This is the large wheel of the gear pair that turns a robot's platform. It works beside people in quiet rooms and gets no regular grease.
- Pinion: steel, 18 teeth, module 1, 20 degrees, on an axis 50 mm away. Its teeth reach from 8.5 mm below to 0.5 mm above the mounting face.
- Mounting: up against a 68 mm flange, round a 49.9 mm body. The flange has twelve M3 threads, evenly spaced on a 60 mm circle; every other one is for this gear.
- Torque at this gear: 1.5 N m continuous, 3.7 N m peak, both ways.
- Endless turning at up to 60 rpm, dry indoor air; 20 gears a year.

Quiet running without grease points to acetal against the steel pinion. The blank is turned and the teeth are hobbed.

The 50 mm centre distance and the 18-tooth pinion leave 100 - 18 = 82 teeth, a reduction of 4.56. The teeth are 0.08 mm thin at the pitch circle, so the pair does not bind.

The rim is 8 mm wide, fully covered by the pinion's teeth. At peak torque the tooth force is 3.7/0.041 = 90 N. With a form factor of about 0.43 that bends the tooth root with 90/(8 x 1 x 0.43) = 26 MPa. In continuous work it is 11 MPa, low enough for acetal.

The gear stays a plain solid ring. Its 50 mm bore centres it on the body, with a chamfer at the upper edge to clear the corner under the flange. Six 3.4 mm holes leave 8 mm of material up to the tooth roots.

The model, in CadQuery:

```python
"""Pivot gear, from its lower face up; the mounting face is the upper one, at z = 8."""

import math
import cadquery as cq

M3_CLEAR = 3.4
HOUSING_D = 50
HOUSING_CIRCLE = 60
MODULE = 1
GEAR_TEETH = 82
GEAR_W = 8
BACKLASH = 0.08


def circle_of(diameter, count, start=0, centre=(0, 0)):
    """Places evenly spaced on a bolt circle."""
    turns = [math.radians(start + 360 * k / count) for k in range(count)]
    return [(centre[0] + diameter / 2 * math.cos(t), centre[1] + diameter / 2 * math.sin(t)) for t in turns]


def spur_gear(teeth):
    """Involute teeth, 20 degrees, the first on +x."""
    pitch, pressure = MODULE * teeth / 2, math.radians(20)
    base, root, tip = pitch * math.cos(pressure), pitch - 1.25 * MODULE, pitch + MODULE
    involute = lambda a: math.tan(a) - a
    half = lambda r: (math.pi * MODULE / 2 - BACKLASH) / (2 * pitch) + involute(pressure) - involute(math.acos(min(base / r, 1)))
    at = lambda r, a: (r * math.cos(a), r * math.sin(a))
    outline = cq.Workplane("XY").moveTo(*at(root, -half(root)))
    for k in range(teeth):
        turn = 2 * math.pi * k / teeth
        up, down = ([at(r, turn + way * half(r)) for r in (root, pitch, tip)] for way in (-1, 1))
        outline = (
            outline.threePointArc(up[1], up[2])
            .lineTo(*down[2])
            .threePointArc(down[1], down[0])
            .lineTo(*at(root, turn + 2 * math.pi / teeth - half(root)))
        )
    return outline.close()


GEAR_SCREWS = circle_of(HOUSING_CIRCLE, 6)

gear = (
    spur_gear(GEAR_TEETH)
    .extrude(GEAR_W)
    .faces(">Z")
    .workplane(origin=(0, 0, GEAR_W))
    .cskHole(HOUSING_D, HOUSING_D + 1, 90)
    .faces(">Z")
    .workplane(origin=(0, 0, GEAR_W))
    .pushPoints(GEAR_SCREWS)
    .hole(M3_CLEAR)
)

result = gear
```
